We need the shaft of a propeller motor that turns at up to 4,800 rpm on a spraying drone. Heights are from the motor's foot.

- Two bearings with 12 mm bores, at 3.5 to 9.5 and 17 to 23 mm. A washer and an M4 screw from below clamp their inner rings, with a spacer between them, against the rotor bell.
- The bell has a 12.00 mm bore from 23 to 30 mm, then a 16 mm pocket up to its top face at 32.
- The propeller sits on that face: 7 mm thick, with a 10 mm centre hole. A 2.5 mm plate with the same hole lies on top.

The propeller is screwed to the bell, so drive torque bypasses the shaft, but the bell lifts with 120 N and the shaft must hold it down. Spray and wash water reach it. 1,200 a year.

One turned piece carries the bearings, the bell and the propeller's centring, so all three share an axis. Stainless 303 turns freely and stands the wash water.

The lower part is 11.99 mm and slides into the bearings. It starts at 3.8 mm, 0.3 mm above the lower bearing's face, so the washer clamps the rings and not the shaft's end. The M4 thread is 10 mm deep.

Through the bell the diameter is 12.03 mm, a press fit. The 120 N doesn't depend on that fit: a 15 mm head lies in the pocket over the bell, so the lifting bell pushes against it, and the shaft passes the pull down to the screw. The head ends 0.2 mm below the bell's face, so the propeller seats on the bell alone.

Above it, a 9.95 mm pilot reaches 41.5 mm, level with the top of the upper plate, and centres plate and propeller.

CAD program (CadQuery, mm):

```python
"""Motor shaft."""

import cadquery as cq

MOTOR_H = 32
TOWER_H = 23
BEARING_ID = 12
BEARING_W = 6
BEARING_Z = (3.5, TOWER_H - BEARING_W)
SHAFT_HEAD_D, SHAFT_HEAD_H, SHAFT_PRESS, SHAFT_THREAD = 15, 2, 12.03, 10
SHAFT_D, SHAFT_END = BEARING_ID - 0.01, BEARING_Z[0] + 0.3  # slides into its bearings, and ends short so that its screw clamps their inner rings
HUB_H = 7
PILOT_D = 10
PRESSURE_T = 2.5


def turned(profile):
    """Revolves a profile of (diameter, z) about the z axis."""
    return cq.Workplane("XZ").polyline([(d / 2, z) for d, z in profile]).close().revolve(360, (0, 0), (0, 1))


def tapped(m, depth):
    """A blind thread, with the drill's run-on and point beyond it."""
    core = m - {3: 0.5, 4: 0.7}[m]
    return turned([(0, 0), (m, 0), (m, depth), (core, depth), (core, depth + 2), (0, depth + 2 + 0.3 * core)])


SHAFT_TOP = MOTOR_H + HUB_H + PRESSURE_T
SHAFT_LOWER = [(SHAFT_D - 1, SHAFT_END), (SHAFT_D, SHAFT_END + 0.5), (SHAFT_D, TOWER_H), (SHAFT_PRESS, TOWER_H + 0.3), (SHAFT_PRESS, MOTOR_H - SHAFT_HEAD_H), (SHAFT_HEAD_D, MOTOR_H - SHAFT_HEAD_H)]
SHAFT_UPPER = [(SHAFT_HEAD_D, MOTOR_H - 0.2), (PILOT_D - 0.05, MOTOR_H - 0.2), (PILOT_D - 0.05, SHAFT_TOP - 0.5), (PILOT_D - 1.05, SHAFT_TOP)]

shaft = turned([(0, SHAFT_END), *SHAFT_LOWER, *SHAFT_UPPER, (0, SHAFT_TOP)])
shaft = shaft.cut(tapped(4, SHAFT_THREAD).translate((0, 0, SHAFT_END)))

result = shaft
```
